One flank of a robot's cabinet needs a closed white wall that comes off for repairs. Measured from the robot's centre at floor level (x out to this flank, y rearward, z up, mm), the wall's outside lies at x = 222, flush with a front cover that ends at y = −184. From y = 135 it draws in by 14° to the door's plane at y = 240. It stands on a base plate at z = 268 with M4 threads at x = 203, y = −110, 0 and 90, which are reached only from above. The deck's underside is at z = 710, and its M4 screws come down at x = 207, y = −160 and 110. At the rear it is clamped between a post's face at y = 238 and the door, by M5 screws at x = 135, z = 320 and 650. Wiped with disinfectant, bumped by trolleys; 100 a year.

Every neighbour offers a flat face, so the wall can carry its own flanges and needs no frame. I fold it from one 2 mm aluminium sheet: a foot inward at the bottom, a matching flange under the deck, the 14° bend at the rear, and a 70 mm return that fills the 2 mm between post and door. The flanges also stiffen the foot and the top edge against bumps. The front edge, 434 mm high, can't stay plain: counted as hinged at its two ends, a plain edge bends in by about 2 mm under a push of only 10 N at its middle, out of flush with the front cover. It therefore has a return folded inward, 15 mm deep measured outside, with relieved corners; 100 N bends it by about 1.5 mm.

The foot's screws lie under the top flange. That flange therefore has three 9 mm holes in line with them, for the driver. The deck's two screws need threads that 2 mm sheet can't give, so the flange takes clinch nuts in 5.4 mm holes.

The bends of foot and top flange stop 10 mm before the 14° bend, each at a relief slit 2 mm wide, so the bends don't run into each other. Behind these slits the sheet reaches to 1 mm from the levels of base plate and deck; if it were cut back by 3 mm all the way to the rear, it would leave 7 mm open at both, and disinfectant could get in. At the bottom this isn't enough, because the base plate's edge lies inside the wall, by up to 12 mm at the rear. The foot's flat therefore runs on to the rear as a tongue, which follows the wall and laps the plate by at least 12 mm. It stands 2 mm off the sheet, so that the 14° bend can be overbent by 1° against springback. This gap, the slits and the reliefs at the front corners are filled with sealant after coating. It is laser-cut and bent, its edges are broken on the router, and it is powder coated with the nut holes masked.

The model, in CadQuery:

```python
"""Right cover: x runs to the robot's rear, y up from the floor, and z outward from the wall's outside. It is built as a left cover, then mirrored."""

from math import cos, radians, tan
import cadquery as cq

SHEET = 2
CLEARANCE = {2: 2.4, 2.5: 2.9, 3: 3.4, 4: 4.5, 5: 5.5, 6: 6.6, 8: 9}
CLINCH_HOLE = 5.4
UP = (0, 0, 1)
PLATE = 8
UPPER_Z = 260
UPPER_TOP = UPPER_Z + PLATE
CABINET_X, DECK_Z, SEAM_Y = 222, 712, -184
SIDE_KNEE, SIDE_TAPER, SIDE_FLANGE = 135, 14, 22
FRONT_RETURN, FLANGE_Y = 15, SEAM_Y + 2 * SHEET + 1  # the return's depth outside; foot and top flange begin 1 mm behind its bend
BACK_Y = 240
DOOR_SCREW_Z = (320, 650)
POST_X = 135
SIDE_SCREW_X, SIDE_SCREW_Y = 203, (-110, 0, 90)
DECK_SCREWS = [(CABINET_X - 15, y) for y in (-160, 110)]


def edge(start, end):
    """A sheet's edge from start to end, with the sheet on its right."""
    along = (end[0] - start[0], end[1] - start[1], 0)
    return cq.Location(cq.Plane(origin=(*start, 0), xDir=along, normal=UP))


def flange(at, length, angle, width, t=SHEET, corner=0):
    """Bends a leg up from an edge, with an inside radius of one thickness, and gives the flange and the leg's far edge."""
    bend = cq.Workplane("XZ").rect(length, t, centered=False).revolve(angle, (0, 2 * t), (1, 2 * t))
    leg = cq.Workplane("XY").box(length, width, t, centered=False)
    if corner:
        leg = leg.edges("|Z and >Y").fillet(corner)
    turn = cq.Location((0, 0, 2 * t)) * cq.Location((0, 0, 0), (1, 0, 0), angle) * cq.Location((0, 0, -2 * t))
    piece = bend.union(cq.Workplane(obj=leg.val().moved(turn)))
    return cq.Workplane(obj=piece.val().moved(at)), at * turn * cq.Location((0, width, 0))


def block(x, y, z):
    """A box between two values on each axis."""
    return cq.Workplane("XY").box(x[1] - x[0], y[1] - y[0], z[1] - z[0], centered=False).translate((x[0], y[0], z[0]))


low, high, knee = UPPER_TOP + 2 * SHEET, DECK_Z - 3 * SHEET, SIDE_KNEE - 0.5
end = knee - 10
taper = (BACK_Y - SIDE_KNEE) / cos(radians(SIDE_TAPER)) - 0.5 - 2 * SHEET * tan(radians(45 - SIDE_TAPER / 2))

cover = (
    block((FLANGE_Y, end), (low, high), (0, SHEET))
    .union(block((FLANGE_Y - 1, FLANGE_Y), (low + 1, high - 1), (0, SHEET)))  # relieved front corners
    .union(block((end, knee - 8), (low + 3, high - 3), (0, SHEET)))  # relief slits at the flanges' ends
    .union(block((knee - 8, knee), (low - 3, high + 3), (0, SHEET)))
)

front, _ = flange(edge((FLANGE_Y - 1, low + 1), (FLANGE_Y - 1, high - 1)), high - low - 2, 90, FRONT_RETURN - 2 * SHEET, corner=3)
foot, _ = flange(edge((end, low), (FLANGE_Y, low)), end - FLANGE_Y, 90, SIDE_FLANGE, corner=3)

near, far, last = 2 * SHEET, 2 * SHEET + SIDE_FLANGE, BACK_Y - 2 * SHEET
run = (last - knee) * tan(radians(SIDE_TAPER))
tongue = (  # the foot runs on along the tapered rear, over the base plate's edge
    cq.Workplane("XZ", origin=(0, UPPER_TOP + SHEET, 0))
    .polyline([(knee - 15, near), (knee, near), (last, near + run), (last, far + run), (knee, far), (knee - 15, far)])
    .close()
    .extrude(SHEET)
)

rear, rear_edge = flange(edge((knee, high + 3), (knee, low - 3)), high - low + 6, SIDE_TAPER, taper)
back, _ = flange(rear_edge, high - low + 6, 90 - SIDE_TAPER, 70, corner=3)
top, _ = flange(edge((FLANGE_Y, high), (end, high)), end - FLANGE_Y, 90, SIDE_FLANGE, corner=3)

cover = cover.union(front).union(foot).union(tongue).union(rear).union(back).union(top)

side_holes = (
    cq.Workplane("XZ", origin=(0, UPPER_TOP + SHEET, 0))
    .pushPoints([(y, CABINET_X - SIDE_SCREW_X) for y in SIDE_SCREW_Y])
    .circle(CLEARANCE[4] / 2)
    .extrude(SHEET)
)
door_holes = (
    cq.Workplane("YZ", origin=(BACK_Y + 1, 0, 0))
    .pushPoints([(z, CABINET_X - POST_X) for z in DOOR_SCREW_Z])
    .circle(CLEARANCE[6] / 2)
    .extrude(-(SHEET + 2))
)
deck_holes = (
    cq.Workplane("XZ", origin=(0, DECK_Z - SHEET, 0))
    .pushPoints([(y, CABINET_X - x) for x, y in DECK_SCREWS])
    .circle(CLINCH_HOLE / 2)
    .extrude(SHEET)
)
driver_holes = (  # for the driver, under the deck
    cq.Workplane("XZ", origin=(0, DECK_Z - SHEET, 0))
    .pushPoints([(y, CABINET_X - SIDE_SCREW_X) for y in SIDE_SCREW_Y])
    .circle(9 / 2)
    .extrude(SHEET)
)
cover = cover.cut(side_holes).cut(door_holes).cut(deck_holes).cut(driver_holes)

result = cover.mirror("XY")
```
